A robot vacuum's fan blows 4.5 litres a second out through the bin's rear wall, and this part seals the fan housing's outlet to that wall. Measured from the centre of the outlet, both openings are 24.3 by 10.4 mm, the housing's end face is a border only 1.6 mm wide round its own opening, the gap between face and wall is 2.0 mm, and the bin's floor lies 12.9 mm below. The housing stands on rubber mounts and shakes slightly, so the seal must not stiffen them; it is lowered into place from above, rubbing past the seal, and 100,000 bins are built a year.

The seal must close a 2 mm gap without carrying vibration into the bin, so it is soft open-cell polyurethane foam rather than solid rubber. At 3 mm thick it is squeezed by a third.

The housing's border has an area of only about 120 mm². At roughly 4 kPa, the foam's pressure at a quarter squeezed, that is about 0.5 N, too little to push the fan off its mounts.

The frame is 3.5 mm wide against the border's 1.6 mm. If the housing sits off centre, its outer edge stays on the foam for almost 2 mm, but on the opposite side the border slides over the hole and has no foam left at 1.6 mm. That sets the limit; at 0.5 mm off centre, 1.1 mm of the border still seals there. The wide band also gives the adhesive enough area on the wall to resist the rubbing at assembly.

The hole matches both openings at 24.3 by 10.4 mm, so it does not narrow the air's way. The outside measures 31.3 by 17.4 mm and clears the floor. A flat frame like this is cut from self-adhesive sheet in one stroke.

The model, in CadQuery:

```python
"""Outlet gasket."""

import cadquery as cq

VOLUTE_H = 12
FAN_WALL = 1.6
OUTLET_X = (8, 35.5)
OUTLET_GASKET_T = 3

width, height = OUTLET_X[1] - OUTLET_X[0] - 2 * FAN_WALL, VOLUTE_H - FAN_WALL
thickness = OUTLET_GASKET_T

opening = cq.Workplane("XY").rect(width, height).extrude(thickness).edges("|Z").fillet(1)

result = (
    cq.Workplane("XY")
    .rect(width + 7, height + 7)
    .extrude(thickness)
    .edges("|Z")
    .fillet(2)
    .cut(opening)
)
```
